The backbone of a 60 g toy quadcopter. Datum: floor under the rotors' middle, x forward, z up, mm. Screws are 1.4 x 4.

- Motors: four, 7 diameter, z 3.5 to 21.5, at (±30, ±54.5). Shafts point up; two 0.6 leads leave below. Air must reach the cans.
- Feet: 9.1 bore, gripping the motor mounts' lower ends, with a loose 9.6 ring above; side slits end at z 7.5.
- Guard rings: around the rear mounts, above z 10.
- Circuit board: 36 x 30, underside z 21, x -5 to 31; screws at (-2.6, 0), (21, ±12.2). Its switch, 6 x 6 at (23.9, 0), and battery plug, 4.4 x 6 at (17.2, 7.5), hang down into the frame.
- Battery: 28 wide, top z 16.8, slides out rearward.
- Belly cover: meets z 11; screws at (-8.6, ±17.4), (22, ±16.1).
- Foam body: on top, screwed down at (7, ±20), z 22.
- Head: gripped at x 56 and 86, below z 26.
- Loads: 5 N up at any foot; 5 N sideways on the head at x 139.
- 100,000 a year.

One ABS injection moulding keeps the motors aligned and takes self-tapping screws directly.

Each motor sits in a pod whose bore narrows from 7.3 mm to 6.96 mm at its closed top. Below, the pod is slit four ways so that it springs and lets air in. Two fingers carry beads that close to 6.94 mm. The other two carry barbs for the foot, with 0.25 mm of play.

As drawn, the rear cans get almost no air. The feet cover the slits up to z 9.6, and the guards' plain collars cover them from z 10, which leaves 0.4 mm of their 11.8 mm open. The guard's designer is therefore asked for two slots in each collar, 2.4 mm wide and running from its lower edge at z 10 up to z 17, between the spokes and over the pod's two slits that face away from the arm. With them, 7.4 mm of those two slits is open; the guards must not be made without them.

The arms are channels 4.7 mm wide and 4 mm deep, with the leads inside. A 5 N load at a rear foot's outer edge acts 39 mm from the start of the stiffening ribs: 195 N mm over 6.7 mm³ is 29 MPa, below ABS's yield of about 40 MPa.

Two 1.2 mm walls run along the battery, then fork together into a tongue ending at x = 88.2. A 6.8 mm wide flange there stops the head from pulling off. The side push on the head bends the tongue to about 12 MPa at x = 70.

The mould parts at the deck's underside, so pods and bosses draw straight up or down, all but the beads. These stand 0.15 mm inside the bore just above them, so the pods' core pins must rise out of the mould with the frame and be drawn only when the fingers are free to spring.

The part in CadQuery (millimetres):

```python
"""Frame."""

import math
import cadquery as cq

ROTOR_X, ROTOR_Y = 30, 54.5
REAR_ARM_ANGLE = 52
ROTORS = {
    "front left": ((ROTOR_X, ROTOR_Y), -90, -1, 64),
    "front right": ((ROTOR_X, -ROTOR_Y), 90, 1, 17),
    "rear right": ((-ROTOR_X, -ROTOR_Y), REAR_ARM_ANGLE, -1, 35),
    "rear left": ((-ROTOR_X, ROTOR_Y), -REAR_ARM_ANGLE, 1, 52),
}
WALL = 1
DRAFT = 1
SEAT_DRAFT = 0.6
PLAY = 0.2
MOTOR_PRESS = 0.02
FINGER_PRESS = 0.03
LEAD_IN = 0.3
SNAP_PLAY = 0.25  # behind a barb that has sprung home
SCREW_L = 4
PILOT_D, CLEAR_D, BOSS_D, WELL_D = 1.1, 1.6, 3.2, 3.1
MOTOR_D, MOTOR_L, MOTOR_Z = 7, 18, 3.5
MOTOR_TOP = MOTOR_Z + MOTOR_L
POD_D, POD_Z, POD_CAP, POD_EDGE = 9.4, 5.2, 1, 0.8
POD_HOLE_D, POD_VENT_D, POD_VENT_R, POD_BEAD, POD_BEAD_W = 3, 1, 2.8, 2, 2.8
POD_SLIT_W = 2.4
POD_SLIT_ANGLE = 45
FOOT_BARB, FOOT_BARB_W = 0.55, 1.6  # on two fingers of each pod, in the foot's slits
SLEEVE_D, SLEEVE_Z = 11.4, 10
FOOT_SLIT_TOP = 7.5
FOOT_BARB_TOP = FOOT_SLIT_TOP - SNAP_PLAY
DECK_Z = 17
DECK_TOP = DECK_Z + WALL
ARM_W, ARM_H, ARM_BEVEL = 4.7, 4, 0.5
CHANNEL_W = 2.4  # for the motor's leads
LEAD_GRIPS, LEAD_GRIP_GAP, LEAD_GRIP_H = (12, 22), 1.1, 1.8  # along each arm, from the pod
LUG_AT, LUG_D, LUG_ROOT_Y = (-20, 31), 4, (29.5, 39)
NOSE_X = ROTOR_X + ARM_W / 2
HULL_WALL, HULL_Z, RIB_TOP, RIB_Y = 1.2, 11, 20.8, (22.5, 28)  # the ribs on the arms run out between these
NECK_X = 56
TONGUE_TOP, FORK_X, TIE_T, TONGUE_END, TONGUE_FLANGE = 26, 46, 1.6, 88.2, (1.2, 6.8)
HULL = [(-11, 15.4, HULL_Z), (15.5, 15.4, HULL_Z), (NOSE_X, 11.8, HULL_Z), (FORK_X, 4.2, DECK_Z), (NECK_X, 3.4, 18.2), (64, 3, 19.2), (70, 2.5, 20.6), (TONGUE_END, 2, 20.8)]
TAIL_X, HULL_W = HULL[0][0], 2 * HULL[0][1]
HULL_TOP = [(TAIL_X, DECK_TOP), (-4, RIB_TOP), (NOSE_X - 0.5, RIB_TOP), (41, TONGUE_TOP), (TONGUE_END, TONGUE_TOP)]
DECK = [(TAIL_X, 19.6), (-6, 24), (NOSE_X, 24)]  # left half
DECK_VENTS = [(-9, -5.6, -11, 11), (6, 9.6, -11, 11), (12, 18.6, -11, 2), (34.6, 39, -3.6, 3.6)]  # x0, x1, y0, y1
LEAD_SLOT_Y, LIGHT_SLOT_Y = (17, 22), (15.8, 19.4)  # each passes a plug
ROSETTE_AT = (7, 20)
TOWER_D, TOWER_TOP = 5.4, 22
EARS = [(-8.6, 17.4), (22, 16.1)]
BOARD_T = 0.8
BOARD_Z = 21
BOARD_TOP = BOARD_Z + BOARD_T
BOARD_SCREWS = [(-2.6, 0), (21, 12.2), (21, -12.2)]
SOCKET_Y = 12.1
LIGHT_SOCKET_X = 13
AERIAL_AT = (29.4, -1.2)
SWITCH_AT = (23.9, 0)
SWITCH_W = 6
CASE_X = (-18, 15)
PLUG_Y = 7.5
PLUG_L = 4.4
PLUG_W = 6
PIN_D, PIN_L, PIN_PITCH = 1, 3.4, 2.5
PLUG_X = CASE_X[1] + PLUG_L / 2
LEAD_D = 0.6
LEAD_BEND = 2.4
ABOVE = (True, True, False)


def tan(angle):
    return math.tan(math.radians(angle))


def both_sides(points):
    return [(x, side * y) for x, y in points for side in (1, -1)]


def at_pod(solid, name):
    """Moves a solid from a pod's own frame, where +x runs along its arm."""
    (x, y), heading, _, _ = ROTORS[name]
    return solid.rotate((0, 0, 0), (0, 0, 1), heading).translate((x, y, 0))


def arm_length(name, y):
    """From a pod to where its arm is y from the centre line."""
    return (ROTOR_Y - y) / abs(math.sin(math.radians(ROTORS[name][1])))


def hull_at(x):
    """Half width and underside of the hull."""
    (x0, *first), (x1, *second) = next(pair for pair in zip(HULL, HULL[1:]) if x <= pair[1][0])
    return [a + (b - a) * (x - x0) / (x1 - x0) for a, b in zip(first, second)]


def symmetric(left):
    """A plan from the corners of its left half, tail first."""
    return [(x, -y) for x, y in left] + left[::-1]


def hull_plan(inside=0.0, start=TAIL_X, end=TONGUE_END):
    """The hull's left half from above between start and end, or what lies so far inside its side."""
    corners = [(start, hull_at(start)[0]), *((x, y) for x, y, _ in HULL[1:-1] if x < end), (end, hull_at(end)[0])]
    slopes = [(b[1] - a[1]) / (b[0] - a[0]) for a, b in zip(corners, corners[1:])]
    return [(x, y - inside * math.hypot(1, min(behind, ahead))) for (x, y), behind, ahead in zip(corners, [slopes[0], *slopes], [*slopes, slopes[-1]])]


def pod_radius(z):
    return POD_D / 2 - abs(z - DECK_Z) * tan(SEAT_DRAFT)


def turned(profile):
    """A solid of revolution about z, from (radius, z) corners."""
    return cq.Workplane("XZ").polyline(profile).close().revolve(360, (0, 0, 0), (0, 1, 0))


def across(profile, half_width):
    """A solid from its (x, z) corners, as wide to either side."""
    return cq.Workplane("XZ").polyline(profile).close().extrude(half_width, both=True)


def trapezoid(width, height, draft, at=(0, 0)):
    """Corners of a trapezoid that stands on the middle of its wide side, or hangs from it."""
    (x, z), lean = at, abs(height) * tan(draft)
    return [(x - width / 2, z), (x + width / 2, z), (x + width / 2 - lean, z + height), (x - width / 2 + lean, z + height)]


def lofted(plan, height, taper):
    """A plan drawn up or down from the deck, with sharp corners."""
    near = cq.Wire.makePolygon([cq.Vector(x, y, DECK_Z) for x, y in plan], close=True)
    far = near.offset2D(-abs(height) * tan(taper), "intersection")[0].translate(cq.Vector(0, 0, height))
    return cq.Workplane(obj=cq.Solid.makeLoft([near, far]))


def cones(bottom, top, height, points, z):
    """The same upright cone on each of the points."""
    cone = cq.Solid.makeCone(bottom, top, height)
    return cq.Workplane("XY", origin=(0, 0, z)).pushPoints(points).eachpoint(lambda at: cone.moved(at), True)


def window(length, width, radius, at):
    """What a window with rounded corners takes out of the deck."""
    return cq.Workplane("XY", origin=(*at, DECK_Z)).box(length, width, WALL, centered=ABOVE).edges("|Z").fillet(radius)


def with_opposite(solid):
    """A solid and its copy half a turn about z away."""
    return solid.union(solid.rotate((0, 0, 0), (0, 0, 1), 180))


def lead_slots():
    """Where the leads come up through the deck."""
    slots = [at_pod(window(arm_length(name, LEAD_SLOT_Y[0]) - arm_length(name, LEAD_SLOT_Y[1]), CHANNEL_W - 0.1, 0.6, (arm_length(name, sum(LEAD_SLOT_Y) / 2), 0)), name)
             for name in ROTORS]
    return slots + [window(CHANNEL_W - 0.1, LIGHT_SLOT_Y[1] - LIGHT_SLOT_Y[0], 0.6, at) for at in both_sides([(LIGHT_SOCKET_X, sum(LIGHT_SLOT_Y) / 2)])]


def hull():
    """Two deep walls along the battery that fork together ahead of the front arms and go on, over a floor, as the tongue"""
    underside = [(x, z) for x, _, z in HULL]
    flange_x, flange_y = TONGUE_END - TONGUE_FLANGE[0], TONGUE_FLANGE[1] / 2
    plan = symmetric(hull_plan(HULL_WALL, TAIL_X - 1, flange_x))
    floor = [(TAIL_X - 2, DECK_Z), *underside[3:]]
    room = (
        lofted(plan, TONGUE_TOP - DECK_Z + 1, -SEAT_DRAFT)
        .union(lofted(plan, HULL_Z - DECK_Z - 1, -SEAT_DRAFT))
        .cut(across([*floor, *((x, z + WALL) for x, z in floor[::-1])], HULL_W))
    )
    walls = (
        cq.Workplane("XY", origin=(0, 0, DECK_Z))
        .polyline(symmetric([*hull_plan(end=flange_x), (flange_x, flange_y), (TONGUE_END, flange_y)]))
        .close()
        .extrude(TONGUE_TOP - DECK_Z + 1, taper=SEAT_DRAFT)
        .union(lofted(symmetric(hull_plan()), HULL_Z - DECK_Z, SEAT_DRAFT))
        .intersect(across([*underside, *HULL_TOP[::-1]], HULL_W))
        .cut(room)
    )
    # ties across the crotch of the fork and at the head's rear wall, notched for the aerial
    for x in (FORK_X, NECK_X):
        half, bottom = hull_at(x)
        tie = (
            cq.Workplane("XY", origin=(x, 0, bottom + WALL / 2))
            .rect(TIE_T, 2 * half - HULL_WALL)
            .extrude(TONGUE_TOP - bottom - WALL / 2, taper=SEAT_DRAFT)
        )
        notch = cq.Workplane("XY", origin=(x, AERIAL_AT[1], BOARD_TOP + LEAD_BEND - LEAD_D / 2)).box(2 * TIE_T, WALL, TONGUE_TOP, centered=ABOVE)
        walls = walls.union(tie).cut(notch)
    return walls


def arm(name):
    """A channel that carries the leads. Twin ribs rise on it before the leads' slot, so that its two walls are unbroken; the front arms meet in the middle."""
    length = arm_length(name, 0 if ROTORS[name][0][0] > 0 else SOCKET_Y)
    full, start = (arm_length(name, y) for y in RIB_Y)
    half, leg = ARM_W / 2, ARM_H - WALL
    side = [(CHANNEL_W / 2, DECK_Z), (CHANNEL_W / 2 + leg * tan(DRAFT), DECK_Z - leg), (half - leg * tan(DRAFT), DECK_Z - leg), (half, DECK_Z),
            (half, DECK_TOP - ARM_BEVEL), (half - ARM_BEVEL, DECK_TOP)]
    beam = cq.Workplane("YZ").polyline([*side, *((-y, z) for y, z in side[::-1])]).close().extrude(length)
    # pairs of ribs pinch the leads, so that no pull reaches the plug
    grips = (
        cq.Workplane("XY", origin=(0, 0, DECK_Z))
        .pushPoints(both_sides([(along, (CHANNEL_W + WALL + LEAD_GRIP_GAP) / 4) for along in LEAD_GRIPS]))
        .rect(WALL, (CHANNEL_W + WALL - LEAD_GRIP_GAP) / 2)
        .extrude(-LEAD_GRIP_H)
    )
    rib_y = (half + CHANNEL_W / 2) / 2
    ribs = (
        cq.Workplane("YZ")
        .polyline(trapezoid(half - CHANNEL_W / 2, RIB_TOP - DECK_Z, SEAT_DRAFT, (-rib_y, DECK_Z)))
        .close()
        .polyline(trapezoid(half - CHANNEL_W / 2, RIB_TOP - DECK_Z, SEAT_DRAFT, (rib_y, DECK_Z)))
        .close()
        .extrude(length)
        .intersect(across([(start, DECK_Z), (length, DECK_Z), (length, RIB_TOP), (full, RIB_TOP), (start, DECK_TOP)], ARM_W))
    )
    return at_pod(beam.union(grips).union(ribs), name)


def barb_grooves():
    """Two grooves up a pod, through which the mould's steel comes down on its barbs."""
    width, spread = FOOT_BARB_W + PLAY, 2 * MOTOR_L * tan(SEAT_DRAFT)
    return with_opposite(
        cq.Workplane("XY", origin=(0, pod_radius(FOOT_BARB_TOP) - 0.02 + 1, FOOT_BARB_TOP))
        .rect(width, 2)
        .workplane(offset=MOTOR_L)
        .rect(width + spread, 2 + spread)
        .loft()
    )


top = MOTOR_TOP + POD_CAP
pod = turned([(0, POD_Z), (pod_radius(POD_Z), POD_Z), (POD_D / 2, DECK_Z), (pod_radius(top - POD_EDGE), top - POD_EDGE),
              (pod_radius(top) - POD_EDGE, top), (0, top)])
# the bore closes on the motor at the top, and again at a bead on two springy fingers; the two with barbs stand clear of the can
grip, bead = MOTOR_D / 2 - MOTOR_PRESS, MOTOR_D / 2 - FINGER_PRESS
drafted = lambda z: (grip + (MOTOR_TOP - z) * tan(SEAT_DRAFT), z)
bore = turned([(0, POD_Z), (bead + LEAD_IN, POD_Z), drafted(POD_Z + LEAD_IN), drafted(MOTOR_TOP), (0, MOTOR_TOP)])
beads = turned(
    [(bead + LEAD_IN, POD_Z + 0.1), (bead + POD_BEAD * tan(SEAT_DRAFT), POD_Z + 2 * LEAD_IN), (bead, POD_Z + POD_BEAD), (bead + LEAD_IN, POD_Z + 2 * POD_BEAD)]
).intersect(cq.Workplane("XY").box(POD_D, POD_BEAD_W, MOTOR_TOP, centered=ABOVE))
root, tip = pod_radius(POD_Z) - 0.3, pod_radius(FOOT_BARB_TOP) + FOOT_BARB
barbs = with_opposite(
    cq.Workplane("YZ")
    .polyline([(root, POD_Z + 0.2), (tip - 0.03, FOOT_BARB_TOP - 0.5), (tip, FOOT_BARB_TOP), (root, FOOT_BARB_TOP)])
    .close()
    .extrude(FOOT_BARB_W / 2, both=True)
).intersect(across(trapezoid(FOOT_BARB_W - 0.02, POD_Z - FOOT_BARB_TOP, 3 * DRAFT, (0, FOOT_BARB_TOP)), POD_D))
grooves, crossing = barb_grooves(), (HULL_W - HULL_WALL) / 2

frame = arm("front left")
for name in ("front right", "rear right", "rear left"):
    frame = frame.union(arm(name))
frame = frame.cut(
    cq.Workplane("XY", origin=(SWITCH_AT[0] - SWITCH_W - 2 * ROTOR_X, 0, 0)).box(2 * ROTOR_X, 2 * crossing, RIB_TOP, centered=(False, True, False))
).union(hull())
# two ribs over the battery join the rear arms, and the front arms' wall comes down to the belly cover
rib_x = -ROTOR_X + (ROTOR_Y - crossing) / tan(REAR_ARM_ANGLE)
rib_gap = (ARM_W + CHANNEL_W) / 2 / math.sin(math.radians(REAR_ARM_ANGLE))
for x in (rib_x - rib_gap / 2, rib_x + rib_gap / 2):
    frame = frame.union(across(trapezoid(HULL_WALL + 0.1, RIB_TOP - DECK_Z, SEAT_DRAFT, (x, DECK_Z)), crossing))
frame = frame.union(
    cq.Workplane("XY", origin=(ROTOR_X + (ARM_W + CHANNEL_W) / 4, 0, HULL_Z))
    .box(WALL, 2 * hull_at(NOSE_X)[0] - HULL_WALL, DECK_TOP - ARM_H - HULL_Z, centered=ABOVE)
)
frame = frame.union(cq.Workplane("XY", origin=(0, 0, DECK_Z)).polyline(symmetric(DECK)).close().extrude(WALL))
# a pierced lug on each rear arm
for side in (1, -1):
    x, y = LUG_AT
    roots = [(-ROTOR_X + (ROTOR_Y - root_y) / tan(REAR_ARM_ANGLE), side * root_y) for root_y in LUG_ROOT_Y]
    lug = (
        cq.Workplane("XY", origin=(0, 0, DECK_Z))
        .polyline([(x, side * (y - LUG_D / 2)), *roots, (x - LUG_D / 2, side * y)])
        .close()
        .extrude(WALL)
        .union(cq.Workplane("XY", origin=(x, side * y, DECK_Z)).circle(LUG_D / 2).extrude(WALL))
        .cut(cq.Workplane("XY", origin=(x, side * y, DECK_Z)).circle(CLEAR_D / 2).extrude(WALL))
    )
    frame = frame.union(lug)
# vents, slots for the leads, and windows for the switch and the battery plug, whose edges take the battery's push and pull
pins_l = PLUG_L / 2 + PIN_L + 2 * PLAY
windows = [
    *(window(x1 - x0, y1 - y0, 1, ((x0 + x1) / 2, (y0 + y1) / 2)) for x0, x1, y0, y1 in DECK_VENTS),
    *lead_slots(),
    window(SWITCH_W + 3 * PLAY, SWITCH_W + 3 * PLAY, 0.5, SWITCH_AT),
    cq.Workplane("XY", origin=(PLUG_X, PLUG_Y, DECK_Z)).box(PLUG_L + PLAY, PLUG_W + PLAY, WALL, centered=ABOVE),
    window(pins_l, PIN_PITCH + PIN_D + 3 * PLAY, 0.5, (PLUG_X - pins_l / 2, PLUG_Y)),
]
for opening in windows:
    frame = frame.cut(opening)
# pods, slit so that they spring on the motors and the propellers' wash cools the cans; the front ones carry a band,
# and the rear ones need slots in the guards' collars, over the two slits that face away from the arm
for name in ROTORS:
    frame = frame.union(at_pod(pod, name)).union(at_pod(barbs, name))
frame = frame.union(
    cones(SLEEVE_D / 2 - (DECK_Z - SLEEVE_Z) * tan(DRAFT), SLEEVE_D / 2, DECK_Z - SLEEVE_Z, both_sides([(ROTOR_X, ROTOR_Y)]), SLEEVE_Z)
)
slit = across(trapezoid(POD_SLIT_W, DECK_Z - POD_Z, SEAT_DRAFT, (0, POD_Z)), SLEEVE_D / 2 + 1)
slits = [slit.rotate((0, 0, 0), (0, 0, 1), POD_SLIT_ANGLE + turn) for turn in (0, 90)]
lean = POD_CAP * tan(3 * DRAFT)
hole = cones(POD_HOLE_D / 2 + lean, POD_HOLE_D / 2, POD_CAP, [(0, 0)], MOTOR_TOP)
vents = cones(POD_VENT_D / 2 + lean, POD_VENT_D / 2, POD_CAP, both_sides([(0, POD_VENT_R)]), MOTOR_TOP)
for name in ROTORS:
    for tool in (*slits, bore, grooves):
        frame = frame.cut(at_pod(tool, name))
    frame = frame.union(at_pod(beads, name)).cut(at_pod(hole, name)).cut(at_pod(vents, name))
# towers that locate the foam body and take the screws that hold it down
towers = both_sides([ROSETTE_AT])
frame = (
    frame.union(cones(TOWER_D / 2 + (TOWER_TOP - DECK_Z) * tan(DRAFT), TOWER_D / 2, TOWER_TOP - DECK_Z, towers, DECK_Z))
    .cut(cones(WELL_D / 2 + 0.2, WELL_D / 2 + 0.1, TOWER_TOP - WALL - DECK_Z, towers, DECK_Z))
    .cut(cq.Workplane("XY", origin=(0, 0, DECK_Z)).pushPoints(towers).circle(CLEAR_D / 2).extrude(TOWER_TOP - DECK_Z))
)
# bosses for the board, above, and for the belly cover, below
frame = (
    frame.union(cones(BOSS_D / 2 + 0.05, BOSS_D / 2, BOARD_Z - DECK_TOP, BOARD_SCREWS, DECK_TOP))
    .cut(cones(PILOT_D / 2 - 0.04, PILOT_D / 2 + 0.04, BOARD_Z - DECK_Z, BOARD_SCREWS, DECK_Z))
    .union(cones(BOSS_D / 2, BOSS_D / 2 + (DECK_Z - HULL_Z) * tan(SEAT_DRAFT), DECK_Z - HULL_Z, both_sides(EARS), HULL_Z))
    .cut(cones(PILOT_D / 2 + 0.04, PILOT_D / 2 - 0.04, SCREW_L, both_sides(EARS), HULL_Z))
)
for x, y in both_sides(EARS):
    frame = frame.union(
        cq.Workplane("XY", origin=(x, y - math.copysign(BOSS_D / 2 + 0.3, y), HULL_Z)).box(BOSS_D / 2, 1.2, DECK_Z - HULL_Z, centered=ABOVE)
    )

result = frame
```
